This pinion turns the drive unit of a tow tractor. It meshes with a ring gear of module 3, 94 teeth and 20° pressure angle, at a centre distance of 166.5 mm. Heights are from the ring gear's lower face; its teeth run from 0 to 25 mm.

A gearmotor hangs its shaft down from above: 22 mm thick, ending at 5.5, with a 6 x 6 key from 9.5 to 41.5. The motor's spigot begins at 48.8. A fixed bearing ring lies under the pinion, with its top at 3. The deck opening round it is 64 mm wide.

The ring gear needs 260 N m, and 520 at peak, at 90° a second both ways. The pinion must not creep down the shaft, nor rattle on reversal. The mesh runs in grease. 200 a year.

The centre distance fixes the tooth count: 2 x 166.5 / 3 - 94 = 17. The tips are 57 mm across and pass the 64 mm opening.

**Strength.** The peak puts 520 / 0.141 = 3,690 N on a tooth. The pinion starts at 4.5 mm, to clear the fixed ring by 1.5, so 20.5 mm of its 24 mm face meshes. With a form factor of 0.303 the root stress is about 198 MPa. The small wheel's teeth work hardest, so they are case-hardened 16MnCr5, hobbed first.

**Hub.** It is 40 mm across, below the 43.5 mm tooth root, so the hob runs out freely. At 38 mm overall, the pinion covers the whole key and stays 6 mm under the spigot.

**Hold.** The keyway is broached to 6 P9, which is 5.958 to 5.988 mm, measured after hardening, and the key is a light drive fit in it. An M6 set screw above the teeth presses on the key. It stops the pinion creeping, but not rattling: pressing with about 5 kN, at a friction of 0.15, it holds 5,000 x 0.15 x (0.0135 + 0.011) = 18 N m, while the ring gear's 260 N m put 47 on the pinion, and the peak 94. In a keyway of 6.1 mm, where the key slides in, it would therefore knock through 0.1 mm of play on a hard reversal; the tight keyway leaves it none. A 6 h9 key is 5.970 to 6.000 mm wide, so each is fitted to its pinion: one that is too wide is eased where it stands out of the shaft, and one that is too narrow is changed for a wider one. The pinion is pressed on, not hammered, to spare the gearmotor's bearings. The bore is ground after hardening.

The model, in CadQuery:

```python
"""Steering pinion. z = 0 is its lower end, 4.5 above the ring gear's lower face."""

import math
import cadquery as cq

STEER_M, STEER_TEETH = 3, (17, 94)
BACKLASH = 0.15
STEER_FACE = 25


def polar(r, angle, x=0, y=0):
    return x + r * math.cos(math.radians(angle)), y + r * math.sin(math.radians(angle))


def flank(module, teeth, radius, backlash=BACKLASH):
    """Half of a tooth's angular thickness at a radius, for a pressure angle of 20 degrees."""
    pressure = math.radians(20)
    angle = math.acos(min(1, module * teeth / 2 * math.cos(pressure) / radius))
    return (math.pi / 2 - backlash / module) / teeth + math.tan(pressure) - pressure - math.tan(angle) + angle


def spur(module, teeth, backlash=BACKLASH):
    """An involute wheel's outline, with a tooth on +x."""
    r = module * teeth / 2
    root, low = r - 1.25 * module, max(r * math.cos(math.radians(20)), r - 0.9 * module)
    rise = [(low + (r + module - low) * k / 4) for k in range(5)]
    waist = flank(module, teeth, low, backlash)
    foot = waist + 0.25 * module / r
    fillet = root + 0.2 * module, waist + 0.08 * module / r

    wheel = cq.Workplane("XY")
    for k in range(teeth):
        at = lambda radius, angle: polar(radius, math.degrees(angle) + 360 * k / teeth)
        sides = [[at(radius, way * flank(module, teeth, radius, backlash)) for radius in rise] for way in (-1, 1)]
        start = at(root, -foot)
        wheel = wheel.lineTo(*start) if k else wheel.moveTo(*start)
        wheel = (
            wheel.threePointArc(at(fillet[0], -fillet[1]), sides[0][0])
            .spline(sides[0][1:], includeCurrent=True)
            .lineTo(*sides[1][-1])
            .spline(sides[1][-2::-1], includeCurrent=True)
            .threePointArc(at(*fillet), at(root, foot))
        )
    return wheel.close()


SPUR_BORE = 22
STEER_HUB, STEER_SET_Z, STEER_KEYWAY = (40, 38), 31, 5.973  # the keyway is 6 P9, drawn at its middle, so that the key is tight in it; the set screw presses on the key

# toothed wheel with its hub
pinion = spur(STEER_M, STEER_TEETH[0]).extrude(STEER_FACE - 1)
pinion = (
    pinion.faces(">Z").workplane()
    .circle(STEER_HUB[0] / 2).extrude(STEER_HUB[1] - (STEER_FACE - 1))
    .faces(">Z").edges().chamfer(1)
)

# bore, chamfered at both ends
reach = SPUR_BORE / 2 + 1
pinion = (
    pinion.faces(">Z").workplane().hole(SPUR_BORE)
    .edges("%CIRCLE")
    .edges(cq.selectors.BoxSelector((-reach, -reach, -1), (reach, reach, STEER_HUB[1] + 1), boundingbox=True))
    .chamfer(0.5)
)

# DIN 6885 keyway toward +x
pinion = pinion.cut(
    cq.Workplane("XY").box(SPUR_BORE / 2 + 2.8, STEER_KEYWAY, STEER_HUB[1], centered=(False, True, False))
)

# set screw
pinion = pinion.cut(
    cq.Workplane("YZ", origin=(STEER_HUB[0] / 2, 0, STEER_SET_Z)).circle(6 / 2).extrude(-10)
)

result = pinion
```
